A machine carriage closes round a fixed sheet cover. Its lower plate and its deck must be joined at both sides by a spacer, which this part provides. Datum: the lower seat, at the middle of its 184 mm length.

- Bolts: M10 from below, at x = ±25 and ±75, 10 mm in from the plates' outer edges, threaded into the deck.
- The cover's screw heads reach 73.5 mm above the lower seat, and sideways to 22 mm from the plates' outer edges. Between its seats the deck hangs 1 mm lower than at them.
- A notice is fixed to the outer face by M3 screws at x = -84 and -2, 21 mm above the seat.
- Each side carries half of a 1,320 N m pitching moment.
- Two per machine, 600 a year.

This is a spacer in a bolted frame, so parallel ends and clear bolt holes matter most. Bright flat bar in S235 already has good faces. I saw it to 184 mm and drill it in a jig.

A height of 80 mm puts the deck's underside 79 mm above the lower seat, 5.5 mm over the cover's screw heads. A thickness of 20 mm stays 2 mm clear of the heads at the side and leaves 4.5 mm of steel on each side of the 11 mm bolt holes.

Half the moment is 660 N m. Taken over the outer bolts, 150 mm apart, it comes to 4.4 kN, well under an M10 bolt's preload.

The M3 threads are 7 mm deep, deeper than the wall over the bolt holes, but at x = -84 and -2 they pass beside them. The same face has four further M3 threads.

CAD program (FreeCAD, mm):

```python
"""Side block."""

import FreeCAD as App
import Part
from FreeCAD import Vector

THREADS = {"M3": (3, 0.5, 2.5), "M4": (4, 0.7, 3.3), "M5": (5, 0.8, 4.2), "M6": (6, 1, 5), "M8": (8, 1.25, 6.8), "M10": (10, 1.5, 8.5),
           "M12": (12, 1.75, 10.2), "M10x1": (10, 1, 9), "M12x1": (12, 1, 11), "M20x1": (20, 1, 19),
           "M16x1.5": (16, 1.5, 14.5), "M20x1.5": (20, 1.5, 18.5), "M25x1.5": (25, 1.5, 23.5), "G1/8": (9.73, 0.907, 8.8),
           "G1/4": (13.16, 1.337, 11.8), "G3/8": (16.66, 1.337, 15), "G1/2": (20.96, 1.814, 19), "G3/4": (26.44, 1.814, 24.5)}
CLEAR = {3: 3.4, 4: 4.5, 5: 5.5, 6: 6.6, 8: 9, 10: 11, 12: 13.5}  # clearance holes, ISO 273
CAR_L = 184
SIDE_T = 20
SIDE_H = 80
SIDE_BOLT_XS = (-75, -25, 25, 75)
SIDE_SPARE = [(x, z) for x in (10, 87) for z in (6, 54)]
NOTICE_AT = (-43, 21)
NOTICE_PITCH = 82
Z = Vector(0, 0, 1)
NY = Vector(0, -1, 0)


def drill(points, way, d, depth):
    """Cylinders that go in from the points, against way."""
    return [Part.makeCylinder(d / 2, depth, point, -way) for point in points]


def tap(points, way, thread, depth):
    """A tapped hole, drilled three pitches deeper."""
    major, pitch, core = THREADS[thread]
    return drill(points, way, major, depth) + drill(points, way, core, depth + 3 * pitch)


NOTICE_HOLES = [(NOTICE_AT[0] + a * NOTICE_PITCH / 2, NOTICE_AT[1]) for a in (-1, 1)]


def make_side_block():
    block = Part.makeBox(CAR_L, SIDE_T, SIDE_H, Vector(-CAR_L / 2, -SIDE_T / 2, 0))
    holes = drill([Vector(x, 0, SIDE_H) for x in SIDE_BOLT_XS], Z, CLEAR[10], SIDE_H)
    holes += tap([Vector(x, -SIDE_T / 2, z) for x, z in NOTICE_HOLES + SIDE_SPARE], NY, "M3", 7)
    for hole in holes:
        block = block.cut(hole)
    return block.removeSplitter()


result = make_side_block()
Part.show(result)
```
